- Floor and end walls of a watertight tub for a robot's 24 V battery.
- Datum: middle of the floor's underside; x along the robot, y across, z up.
- Seven cells stand in a row along y, 11.2 kg in all. With the foam at both ends the row takes 264 mm.
- Two aluminium side plates close the tub. Their inner faces are 206 mm apart in x, and they are welded to this part.
- A flat rim, welded on top, starts at z 168.
- A cable gland M25 goes through the wall at -y, at x -25, z 146; a pressure vent M25 through the opposite wall at x 25, z 146.
- The tub stands in a tray whose rims are 271 mm apart in y.
- The pack is lifted with up to 300 N, and dropped now and then.
- Rain and spray outside.
- 100 a year.

Every seam of this tub must be watertight, so fewer seams matter most. One sheet folded to a U makes the floor and both end walls, and only its cut edges remain to be welded to the side plates and the rim. Three separate plates would add two long seams at the floor, just where water stands.

I take 5052, which folds and welds well, 3 mm thick, as it carries the cells and gets the knocks. The U is 264 wide inside for the cells and foam, and 270 outside, so it drops into the tray with 0.5 mm on each side. It is 206 long, to fit between the side plates, and its walls are 168 high to meet the rim.

The holes for gland and vent are 25.5. They are cut in the flat blank, where the laser places them without a second set-up.

CAD program (FreeCAD, mm):

```python
"""Battery base. Floor and end walls of the tub."""

import FreeCAD as App
import Part
from FreeCAD import Vector

SKIN_T = 1  # sheet of the steel shell that goes over the tub
CASE_L = 213
CASE_W = 298
CASE_INSIDE = 264
SHELL_PLAY = 0.5
TUB_T = 3
TUB_SIDE_T = 2
TUB_H = 168
CASE_GLAND = (-25, 146)


def round_bends(shape, z, radius):
    """Fillet the edges along x at height z."""
    edges = [e for e in shape.Edges
             if abs(e.CenterOfMass.z - z) < 1e-4 and abs(e.BoundBox.XLength - 2 * TUB_IN) < 1e-3
             and e.BoundBox.YLength < 1e-3]
    return shape.makeFillet(radius, edges)


TUB_SIDE, TUB_END = CASE_L / 2 - SKIN_T - SHELL_PLAY, CASE_INSIDE / 2 + TUB_T
TUB_IN = TUB_SIDE - TUB_SIDE_T

base = Part.makeBox(2 * TUB_IN, 2 * TUB_END, TUB_H, Vector(-TUB_IN, -TUB_END, 0))
base = base.cut(Part.makeBox(2 * TUB_IN + 2, CASE_INSIDE, TUB_H, Vector(-TUB_IN - 1, -CASE_INSIDE / 2, TUB_T)))

# the bends' inside radius is one thickness
base = round_bends(base, 0, 2 * TUB_T)
base = round_bends(base, TUB_T, TUB_T)

for s in (-1, 1):  # M25, for the gland and the vent
    base = base.cut(Part.makeCylinder(25.5 / 2, CASE_W, Vector(s * CASE_GLAND[0], 0, CASE_GLAND[1]), Vector(0, -s, 0)))

result = base
Part.show(result)
```
